Design the pad that one buttock rests on in a wearable seat.
- Axes: x across, y up along the seat, z out of it. The origin is the centre of the pad's round upper end, 22 mm above the floor of the dish.
- Support: a beam's cradle, 43.6 mm wide inside and 56.2 mm over its flanges. Its floor is at z = −38 and its end at y = 18. Screws of 4.2 mm come from below at x = ±17, y = −40 and 5. The beam's 50 mm front wall runs up under the pad's lower end. It has a 17 mm notch in its middle for the thigh strap's tab, and must otherwise stay whole.
- Hip: a 15 mm ball at y = 44, z = −26, at x = +24.5 on one leg and −24.5 on the other. A yoke closes over it with 3.5 mm screws at x = ±23, y = 30.5. The yoke's bar, at y = 39, z = −29.5, carries a hanger of 30 mm webbing, which needs room across the pad's middle.
- Thigh strap: a 15 mm webbing tab loops round the lower end.
- Load: 736 N, and twice that in a drop.
- It must pass into a carton 130 mm wide. Outdoor use.
- 40,000 a year, one design for both legs.

At this volume a ribbed moulding in PA6-GF30 suits a thin dished shell. The pad is 126 mm wide, about all the carton takes, and 172 mm long. The dish is 22 mm deep to its sharp edge, or 19 mm once that edge is rounded, closed at the top and open toward the thigh.

The wall is 2.3 mm. Spread evenly, the load is about 0.039 MPa, and a bare wing reaching 35 mm past the beam would see some 27 MPa, or double in a drop. Cross ribs and an 8 mm rim therefore carry the wings.

Two rails and an end rib locate the pad on the beam, and four bosses reach down to the cradle's floor for the screws. The rim is relieved over the beam's front wall, with ramps at both ends of the relief.

Two hollow posts hold a ball seat on each side, so one mould serves both legs. The webbing tab passes through a slot of 21 × 6 mm at z = 0, which its draft narrows to 20.2 × 5.2 mm at the floor of the dish. There is a second slot near the top.

The model, in FreeCAD:

```python
"""Seat pad."""

import FreeCAD as App
import Part
from FreeCAD import Vector
import math

HIP = (67, 255)  # y, z of the hip's ball, rearward and up from the knee's axis; PAD_AT (the pad's origin) is measured likewise
DRAFT = 0.5
RIB_DRAFT = 1
PLAY = 0.3  # on the diameter of running fits
LEAD_IN = 0.5
PILOT = 0.8  # hole for a tapping screw, as a part of its diameter
PAD_AT, PAD_LEAN = (20.5, 234), 35
PAD_W, PAD_FOOT, PAD_CORNER = 126, -109, 54  # as wide as the carton of 130 takes
DISH_R, DISH_DEPTH = 101, 22
PAD_WALL = 2.3
RIM_H, RIM_WALL, RIM_ROUND = 8, 2.3, 3
TOP_SLOT, TOP_SLOT_Y = (32, 8), 51
TAB_SLOT, TAB_SLOT_Y = (21, 6), -98
PAD_RIB, PAD_RIB_Z, PAD_RIBS_Y = 1.8, -29, (-68, -40, -12, 19.5)
PAD_SCREWS = [(x, y) for y in (-40, 5) for x in (-17, 17)]
PAD_SCREW, PAD_BOSS_D = (4.2, 16), 8.6
HIP_X, HIP_BALL, HIP_PLAY = 24.5, 15, 0.2  # from the pad's middle; there is a seat on either side, so that one pad and yoke serve both legs
SOCKET_WALL, SOCKET_MOUTH, SOCKET_ROUND = 2.4, 4, 2  # the mouth lies so far past the ball's centre
YOKE_T = 5.5
YOKE_PILOT = (7.4, 1.5)
YOKE_SCREW, YOKE_SCREW_AT = (3.5, 13), (23, 30.5)
HANGER_PLAY = 1.4
BEAM_W = 50
BEAM_D = 36
TAB_NOTCH_Z = 113
CRADLE_Z = -41
CRADLE_FLOOR = 3
FLANGE_W = 3.1
HANGER_W = 30


def slope(angle):
    return math.tan(math.radians(angle))


FAR = 400  # past every piece
SIDES = (-1, 1)
KNEE_R = BEAM_D / 2
PAD_PLANE = App.Placement(Vector(0, *PAD_AT), App.Rotation(Vector(1, 0, 0), 90 - PAD_LEAN))
PAD_HIP = PAD_PLANE.inverse().multVec(Vector(0, *HIP))
SOCKET_R, SOCKET_BACK = (HIP_BALL + HIP_PLAY) / 2, (HANGER_W + HANGER_PLAY) / 2


def taper_pin(d, length, at, draft=DRAFT):
    """A boss or cored hole along z, d across at its foot, that narrows by its draft."""
    return Part.makeCone(d / 2, d / 2 - length * slope(draft), length, Vector(*at))


def outline(*corners):
    """A polygon's face."""
    points = [Vector(*corner) for corner in corners]
    return Part.Face(Part.makePolygon(points + points[:1]))


def dish(depth):
    """All that lies above the surface so far below the seat: a trough with a ball end."""
    r, centre = DISH_R + depth, DISH_R - DISH_DEPTH
    top, end = Vector(0, 0, centre + r), Vector(0, r, centre)
    line = Part.makePolygon([top, Vector(0, 2 * PAD_FOOT, centre + r), Vector(0, 2 * PAD_FOOT, centre), end])
    middle = Vector(0, r * math.sqrt(0.5), centre + r * math.sqrt(0.5))
    arc = Part.Arc(end, middle, top).toShape()
    face = Part.Face(Part.Wire(line.Edges + [arc]))
    return face.revolve(Vector(0, 0, centre), Vector(0, 1, 0), 360)


def pad_outline(inset, z):
    half = PAD_W / 2 - inset
    foot, corner = PAD_FOOT + inset, PAD_CORNER - inset
    x, y, d = half - corner, foot + corner, corner * math.sqrt(0.5)
    return Part.Wire([
        Part.makeLine(Vector(-half, 0, z), Vector(-half, y, z)),
        Part.Arc(Vector(-half, y, z), Vector(-x - d, y - d, z), Vector(-x, foot, z)).toShape(),
        Part.makeLine(Vector(-x, foot, z), Vector(x, foot, z)),
        Part.Arc(Vector(x, foot, z), Vector(x + d, y - d, z), Vector(half, y, z)).toShape(),
        Part.makeLine(Vector(half, y, z), Vector(half, 0, z)),
        Part.Arc(Vector(half, 0, z), Vector(0, half, z), Vector(-half, 0, z)).toShape(),
    ])


def pad_block(inset, z):
    """The pad's outline, drawn up with its draft from z to past the rim."""
    height = RIM_H - z
    return Part.makeLoft([pad_outline(inset, z), pad_outline(inset + height * slope(RIB_DRAFT), RIM_H)], True, True)


def pad_prism(inset, z):
    """The pad's outline, drawn straight up from z to 0."""
    return Part.Face(pad_outline(inset, z)).extrude(Vector(0, 0, -z))


def rib(x, y, width, length):
    """An upright rib that widens toward the seat by its draft."""
    wires = []
    for grow, z in ((0, PAD_RIB_Z), (-PAD_RIB_Z * slope(DRAFT), 0)):
        a, b = width / 2 + grow, length / 2 + grow
        wires.append(Part.makePolygon([
            Vector(x - a, y - b, z), Vector(x + a, y - b, z), Vector(x + a, y + b, z),
            Vector(x - a, y + b, z), Vector(x - a, y - b, z),
        ]))
    return Part.makeLoft(wires, True, True)


def rounded_rectangle(x, y, z, width, length, r):
    a, b = width / 2, length / 2
    c, d = a - r, b - r
    k = r * math.sqrt(0.5)

    def at(dx, dy):
        return Vector(x + dx, y + dy, z)

    return Part.Wire([
        Part.makeLine(at(-c, -b), at(c, -b)),
        Part.Arc(at(c, -b), at(c + k, -d - k), at(a, -d)).toShape(),
        Part.makeLine(at(a, -d), at(a, d)),
        Part.Arc(at(a, d), at(c + k, d + k), at(c, b)).toShape(),
        Part.makeLine(at(c, b), at(-c, b)),
        Part.Arc(at(-c, b), at(-c - k, d + k), at(-a, d)).toShape(),
        Part.makeLine(at(-a, d), at(-a, -d)),
        Part.Arc(at(-a, -d), at(-c - k, -d - k), at(-c, -b)).toShape(),
    ])


def rounded_post(x, y, z, width, length, r, height, draft):
    """A rounded block that narrows upward by its draft."""
    inset = height * slope(draft)
    foot = rounded_rectangle(x, y, z, width, length, r)
    head = rounded_rectangle(x, y, z + height, width - 2 * inset, length - 2 * inset, r - inset)
    return Part.makeLoft([foot, head], True, True)


def socket_post(side):
    """Round one of the two seats, seen along the pad's z; it keeps clear of the pad's rim."""
    height = -PAD_HIP.z
    post = rounded_post(
        side * (SOCKET_BACK + HIP_X + SOCKET_MOUTH) / 2, PAD_HIP.y, PAD_HIP.z,
        HIP_X + SOCKET_MOUTH - SOCKET_BACK, 2 * (SOCKET_R + SOCKET_WALL), SOCKET_ROUND, height, -DRAFT,
    )
    r = PAD_W / 2 - RIM_WALL - SOCKET_ROUND
    return post.common(Part.makeCone(r, r + height * slope(DRAFT), height, Vector(0, 0, PAD_HIP.z)))


def hip_balls(radius):
    turn = App.Rotation(Vector(1, 0, 0), 90) * App.Rotation(Vector(0, 0, 1), 90)
    balls = []
    for side in SIDES:
        ball = Part.makeSphere(radius)
        ball.Placement = App.Placement(Vector(side * HIP_X, PAD_HIP.y, PAD_HIP.z), turn)
        balls.append(ball)
    return balls


def yoke_screws(z):
    return [(side * YOKE_SCREW_AT[0], YOKE_SCREW_AT[1], z) for side in SIDES]


def rim_relief():
    """The rim gives way where it crosses the beam's front wall, which stays whole. The relief runs out in two ramps."""
    plan = [(BEAM_W / 2, -KNEE_R - PLAY), (PAD_W / 2, RIM_H - KNEE_R)]
    plan += [(-x, y) for x, y in plan[::-1]]
    relief = outline(*[(x, y, TAB_NOTCH_Z) for x, y in plan]).extrude(Vector(0, 0, 4 * RIM_H))
    return relief.transformed(PAD_PLANE.inverse().toMatrix()).cut(dish(PAD_WALL))


def pad_slot(size, y, depth):
    """A slot through the pad that narrows downward from z = 0."""
    wires = []
    for inset, z in ((0, 0), (depth * slope(RIB_DRAFT), -depth)):
        a, r = size[0] / 2 - inset, size[1] / 2 - inset
        c = a - r
        wires.append(Part.Wire([
            Part.makeLine(Vector(-c, y - r, z), Vector(c, y - r, z)),
            Part.Arc(Vector(c, y - r, z), Vector(a, y, z), Vector(c, y + r, z)).toShape(),
            Part.makeLine(Vector(c, y + r, z), Vector(-c, y + r, z)),
            Part.Arc(Vector(-c, y + r, z), Vector(-a, y, z), Vector(-c, y - r, z)).toShape(),
        ]))
    return Part.makeLoft(wires, True, True)


low = -DISH_DEPTH - RIM_H - 1
rail = BEAM_W / 2 + FLANGE_W + PLAY + PAD_RIB / 2
floor = CRADLE_Z + CRADLE_FLOOR

pad = pad_block(-RIM_H * slope(RIB_DRAFT), low).common(dish(RIM_H)).cut(dish(0))
seat = [
    f for f in pad.Faces
    if isinstance(f.Surface, (Part.Sphere, Part.Cylinder)) and abs(f.Surface.Radius - DISH_R) < 1e-4
]
seat_edges = [e for f in seat for e in f.Edges]
pad = pad.makeFillet(RIM_ROUND, [e for e in seat_edges if sum(e.isSame(g) for g in seat_edges) == 1])

# hollow from behind, inside the rim
pad = pad.cut(pad_block(RIM_WALL - RIM_H * slope(RIB_DRAFT), low).cut(dish(PAD_WALL)))

# two rails and an end rib locate the pad on the beam; cross ribs carry the wings
ribs = [rib(0, PAD_RIBS_Y[-1], PAD_W, PAD_RIB)]
for y in PAD_RIBS_Y[:-1]:
    ribs += [rib(side * (rail + PAD_W / 4), y, PAD_W / 2, PAD_RIB) for side in SIDES]
for side in SIDES:
    ribs.append(rib(
        side * rail, (PAD_RIBS_Y[0] + PAD_RIBS_Y[-1]) / 2,
        PAD_RIB, PAD_RIBS_Y[-1] - PAD_RIBS_Y[0] + 2 * PAD_RIB,
    ))
inside = ribs[0].multiFuse(ribs[1:]).removeSplitter()
wing = [(rail + PAD_RIB, PAD_RIB_Z), (PAD_W / 2, 1 - RIM_H), (PAD_W / 2, 0)]
wing += [(-x, z) for x, z in wing[::-1]]
inside = inside.common(outline(*[(x, -FAR, z) for x, z in wing]).extrude(Vector(0, 2 * FAR, 0)))
inside = inside.common(pad_prism(RIM_WALL - PLAY, low))

bosses = [taper_pin(PAD_BOSS_D, -floor - RIM_H, (x, y, floor), -DRAFT) for x, y in PAD_SCREWS]
posts = [socket_post(side) for side in SIDES]  # two hollow posts carry the hip's seats
inside = inside.multiFuse(bosses + posts).removeSplitter()
for side in SIDES:
    inside = inside.cut(rounded_post(
        side * (HIP_X - SOCKET_WALL / 2), PAD_HIP.y, PAD_HIP.z,
        2 * SOCKET_MOUTH - SOCKET_WALL, HIP_BALL - 2 * LEAD_IN, 1, 1 - PAD_HIP.z, DRAFT,
    ))
pins = [taper_pin(YOKE_PILOT[0], -PAD_HIP.z, at, -DRAFT) for at in yoke_screws(PAD_HIP.z - YOKE_PILOT[1])]
inside = inside.multiFuse(pins).removeSplitter()
for ball in hip_balls(SOCKET_R):
    inside = inside.cut(ball)
inside = inside.common(pad_prism(RIM_WALL - PLAY, CRADLE_Z))
inside = inside.cut(dish(PAD_WALL - PLAY))
pad = pad.fuse(inside).removeSplitter()

for x, y in PAD_SCREWS:
    pad = pad.cut(taper_pin(PILOT * PAD_SCREW[0] + 0.1, PAD_SCREW[1] - CRADLE_FLOOR + 1, (x, y, floor)))
for at in yoke_screws(PAD_HIP.z - YOKE_T):
    pad = pad.cut(taper_pin(PILOT * YOKE_SCREW[0] + 0.2, YOKE_SCREW[1] + 1, at))
pad = pad.cut(rim_relief())
pad = pad.cut(pad_slot(TOP_SLOT, TOP_SLOT_Y, -low))
pad = pad.cut(pad_slot(TAB_SLOT, TAB_SLOT_Y, -low))

result = pad
Part.show(result)
```
